In the middle of a drone's folding wing, one bar joins two inner links to two outer links and keeps each pair parallel. Taking the front inner pivot as zero, with x outboard and y aft, the inner links pivot at (0, 0) and (0, 48) and the outer ones at (12, 54) and (12, 102), in mm. Every link ends in a fork 5 mm wide and 8 mm high, with a 4.4 mm slot reaching 8 mm from its 2 mm pin; the pin is fixed in the fork, and the link can swing to within 17° of the y direction. The hardest pull is 28 N along y at the last pivot. Six a year are needed, for left and right wings alike, and they must be light.

Four pivots in two staggered rows suggest a straight spine midway between the rows, with a tongue reaching 6 mm out to each pin. The spine is 4 mm wide, so a fork's rounded end clears it by 6 − 2.5 − 2 = 1.5 mm.

It is printed flat in ABS, with layers along the pull and supports under the tongues. The tongues are 4 mm thick for the 4.4 mm slots, and their eyes are reamed to 2.03 mm so that they turn on the fixed pins.

The spine is 8 mm high, like the forks, and six 4.4 mm cross holes lighten it. At a hole, two strips of 1.8 × 4 mm remain. The 28 N pull acts 6 mm off centre: 168/9.6 + 28/14.4 = 19 MPa, acceptable as a short load. The bar is the same above and below, so turning it over makes it fit the other wing.

CAD program (CadQuery, mm):

```python
"""Elbow bar. The origin lies 6 mm outboard of the front inner pivot, on the spine's centre line and at half its height."""

import cadquery as cq

LEFT, RIGHT = 1, -1
SIDES = {LEFT: "left", RIGHT: "right"}
ARM_PITCH = 48
ELBOW_X = 6
ELBOW_STEP = 54
LINK_H = 8
TONGUE = 4
PIN = 2
EYE = PIN + 0.03

ELBOW_EYES = [(s * ELBOW_X, k * ARM_PITCH + (s > 0) * ELBOW_STEP) for s in SIDES for k in (0, 1)]

p = cq.Workplane("XY", origin=(0, (ELBOW_STEP + ARM_PITCH) / 2, 0)).box(4, ELBOW_STEP + ARM_PITCH + 7, LINK_H)

for x, y in ELBOW_EYES:
    tongue = (
        cq.Workplane("XY")
        .center(x / 2, y)
        .rect(ELBOW_X, 7)
        .extrude(TONGUE / 2, both=True)
        .center(x / 2, 0)
        .circle(3.5)
        .extrude(TONGUE / 2, both=True)
    )
    p = p.union(tongue)

eyes = cq.Workplane("XY").pushPoints(ELBOW_EYES).circle(EYE / 2).extrude(LINK_H / 2, both=True)
windows = (
    cq.Workplane("YZ")
    .pushPoints([(y, 0) for y in (12, 24, 36, 66, 78, 90)])
    .circle(2.2)
    .extrude(2.1, both=True)
)

result = p.cut(eyes).cut(windows)
```
